- Covers the battery bay and power parts on the deck of an indoor mobility robot, behind its column.
- Datum: deck surface, z up; y forward from the column's reference line.
- Must cover a deck opening 110 mm wide, y −392 to −139.
- The battery, 100 wide and 96 high, slides in from the rear, forward and 10° downward. Rails along both its sides make it 105 wide, from 20 to 14 mm below its centre line. Its centre line meets the rear plane 88 mm up the slope from y −410, z 0. It needs guiding at its left side.
- Inside, relay and fuse block reach z 37 at y −155, with wires up to z 83.
- The descending seat stops at z 177 over y −330 and z 153 over y −170; keep 25 mm clear.
- Held from below near x ±64, y −370 and −247, with nothing showing outside.
- Wiped daily; light knocks. 150 a year.

A closed box with one opening suits vacuum forming in ABS: the tool is affordable for 150 a year and the skin wipes clean. The wall is drawn 3 mm thick, but the sheet must be 6 mm: with a 50 mm border all round, it stretches to about twice its area. A male tool keeps the inside to size. The hood comes out near 3 mm thick on average, top included. The top may stay up to 3 mm thicker, which still leaves 27 mm under the seat; the walls then average only about 2.5 mm, and are thinner still low on the sides. Forming asks for draft and round corners, so the sides lean 3° and the outer edges have a 17 mm radius.

The footprint, 154 by 280 mm, covers the bay all round. The rear face leans 10°, square to the battery's path, so the window is a plain cut in a flat face. The top slopes forward by the same angle, from 156 mm high at the rear. That follows the seat above and leaves about 30 mm at y −330 and 34 mm at y −170.

The window is 107 by 102 mm. That leaves 3 mm above and below the battery, but only 1 mm a side past its rails, so the window is milled after forming, in a fixture that centres the hood. A small nub on its left edge reaches in 3 mm (3.5 mm before its tip is rounded) and guides the battery's side with 0.5 mm of play; its feet are rounded for the milling cutter. The lower rim is trimmed 0.3 mm above the deck, so the thin edge carries no load. Four ABS cleats, 24 mm long and 14 mm high, are glued inside the side walls at the brief's four places. They stand on the deck, carry the hood and take 4.2 mm tapping screws from below.

CAD program (CadQuery, mm):

```python
"""Hood. x and y are as in the brief; z runs from the floor, with the deck surface at 190."""

import math
import cadquery as cq

SKIN = 3
DECK = 190
SEAM = 0.3
HOOD_HALF, HOOD_REAR, HOOD_FRONT, HOOD_HIGH, HOOD_LEAN, HOOD_EDGE, HOOD_DRAFT = 77, -410, -130, 156, 10, 17, 3
WINDOW_W, WINDOW_H, WINDOW_Z, WINDOW_R = 107, 102, 88, 7
NUB_Z, NUB_H, NUB_W = 107, 3.5, 8  # a nub on the window's left edge guides the pack
RIGHT = (1, 0, 0)
PACK = cq.Plane(
    origin=(0, HOOD_REAR, DECK),
    xDir=RIGHT,
    normal=(0, -math.cos(math.radians(HOOD_LEAN)), math.sin(math.radians(HOOD_LEAN))),
)


def outline(corners):
    """A face through corners (u, v, radius)."""
    points = [(u, v) for u, v, _ in corners]
    sketch = cq.Sketch().polygon(points + points[:1])
    for u, v, radius in corners:
        sketch = sketch.reset().vertices(cq.selectors.NearestToPointSelector((u, v, 0))).fillet(radius)
    return sketch.reset()


def hood_body(inset):
    lean, rake = math.tan(math.radians(HOOD_LEAN)), math.tan(math.radians(HOOD_DRAFT))
    peak = HOOD_REAR + HOOD_HIGH * lean
    nose = HOOD_HIGH - (HOOD_FRONT - peak) * lean
    half = HOOD_HALF - inset
    profile = (
        cq.Workplane("YZ")
        .polyline([
            (HOOD_REAR - 30 * lean, DECK - 30),
            (HOOD_FRONT + 30 * rake, DECK - 30),
            (HOOD_FRONT - nose * rake, DECK + nose),
            (peak, DECK + HOOD_HIGH),
        ])
        .close()
    )
    if inset:
        profile = profile.offset2D(-inset, "intersection")
    # the drafted sides are HOOD_HALF from the middle at the deck
    sides = (
        cq.Workplane("XZ")
        .polyline([
            (-half - 50 * rake, DECK - 50),
            (half + 50 * rake, DECK - 50),
            (half - 200 * rake, DECK + 200),
            (-half + 200 * rake, DECK + 200),
        ])
        .close()
        .extrude(500)
    )
    return (
        profile.extrude(HOOD_HALF + 10, both=True)
        .intersect(sides)
        .edges("not <Z")
        .fillet(HOOD_EDGE - inset)
    )


def hood_window():
    """Seen from the rear, about its middle; the nub's feet are rounded for the cutter"""
    x, z, nub = WINDOW_W / 2, WINDOW_H / 2, NUB_Z - WINDOW_Z
    return outline([
        (x, -z, WINDOW_R),
        (x, z, WINDOW_R),
        (-x, z, WINDOW_R),
        (-x, nub + NUB_W / 2, 6),
        (NUB_H - x, nub, 1.5),
        (-x, nub - NUB_W / 2, 6),
        (-x, -z, WINDOW_R),
    ])


outer, inner = hood_body(0), hood_body(SKIN)
window = cq.Workplane(PACK).center(0, WINDOW_Z).placeSketch(hood_window()).extrude(12, both=True)

# the rim clears the deck; four cleats glued inside, not drawn here, carry the hood
below = cq.Workplane("XY", origin=(0, 0, DECK + SEAM)).rect(1000, 1000).extrude(-100)

result = outer.cut(inner).cut(below).cut(window)
```
